Two of these plates in each small robot join its lower and upper decks, which are 3.2 mm thick and 31.8 mm apart. For each plate, each deck has two slots of 11 x 3.5 mm in line, 30.2 mm to either side of the middle. Pupils push the decks on by hand, and can take them off again. A gearbox lies flat against the plate's outer face. Its locating stud, 4 mm across and 2 mm long, stands at mid-length, 18.1 mm above the lower deck's upper face, and presses down with about 2.6 N. The plate also carries its half of the lower deck and battery, about 1 N. The decks leave room for a length of 110 mm. 6,000 are needed a year.

The joint must close by hand and open again, so the fastening is cut into the plate itself: a pair of hooked prongs for each slot. ABS sheet of 3.2 mm fits the slots with 0.15 mm a side and is tough enough to spring. It is laser-cut.

Cuts 6 mm deep beside each prong leave it 1.8 mm wide and 9.5 mm long to the hook. Passing the slot bends it 0.5 mm, a strain of 1.5 %. A stiff tenon, 3.9 mm wide, stands between the prongs and takes side loads. The prongs' ends stand about 5 mm beyond the deck, where fingers can pinch them together.

The body is 31.2 mm high, 0.3 mm short at each deck, so the hooks always reach. A length of 83 mm leaves 4.35 mm outside the last cut. The stud's hole is 4.3 mm across and set 0.15 mm high, so the stud rests on its bottom.

The part in build123d (millimetres):

```python
"""Upright. Hangs from the top deck by its hooks, and carries the lower deck on them.
Drawn flat: y is up, and the origin is midway between the decks, 15.9 mm above the lower deck's upper face."""

from build123d import *

SHEET = 3.2  # 1/8 inch ABS, grained on one face
LOWER_Z, DECK_GAP = 22.2, 31.8
FLOOR_Z = LOWER_Z + SHEET
UPRIGHT_L = 83
UPRIGHT_TAB_Y = 30.2
FIT = 0.15  # play a side in laser-cut slots
SLOT_L = 11
PRONG_W, PRONG_HOOK, PRONG_OUT = 2.4, 0.5, 4.8
PRONG_WAIST, TENON_H, LATCH_PLAY = 1.8, 2.6, 0.3
RELIEF_W = 1.6
RELIEF_DEEP = 6
TYRE_D = 65
AXLE_Z = TYRE_D / 2
STUD_X = 11
STUD_D = 4
CUT = Mode.SUBTRACT


def prongs(out):
    """Two hooked prongs and their tenon, which stand on an edge along x; the prongs pass through a deck and rise out beyond their hooks."""
    back, neck = SLOT_L / 2 - FIT, SHEET + LATCH_PLAY
    barb, front, waist, tip = SLOT_L / 2 + PRONG_HOOK, back - PRONG_W, back - PRONG_WAIST, neck + out
    with BuildSketch() as pair:
        Polygon((waist, 0), (back, 0), (back, neck), (barb, neck), (barb, neck + 0.6), (back - 0.4, tip), (front + 0.2, tip), (front, tip - 0.4),
                (front, neck + 0.3), (waist, neck - 0.3), align=None)
        mirror(about=Plane.YZ)
        Rectangle(2 * (waist - RELIEF_W), TENON_H, align=(Align.CENTER, Align.MIN))
    return pair.sketch


def reliefs(deep=RELIEF_DEEP):
    """The cuts on both sides of each prong, which let it spring."""
    with BuildSketch() as cuts:
        with GridLocations(SLOT_L - 2 * FIT - PRONG_WAIST, 0, 2, 1), GridLocations(PRONG_WAIST + RELIEF_W, 0, 2, 1):
            SlotOverall(2 * deep, RELIEF_W, rotation=90)
    return cuts.sketch


height, axle = DECK_GAP - 2 * LATCH_PLAY, AXLE_Z - FLOOR_Z - DECK_GAP / 2
tabs = [Location((x, side * height / 2), 90 - side * 90) for x in (UPRIGHT_TAB_Y, -UPRIGHT_TAB_Y) for side in (1, -1)]
with BuildPart() as upright:
    with BuildSketch():
        Rectangle(UPRIGHT_L, height)
        with Locations(*tabs):
            add(reliefs(), mode=CUT)
            add(prongs(PRONG_OUT))
        with Locations((0, axle + STUD_X + FIT)):
            Circle(STUD_D / 2 + FIT, mode=CUT)  # the gearbox's stud lies on the bottom of this hole
    extrude(amount=SHEET)

result = upright.part
```
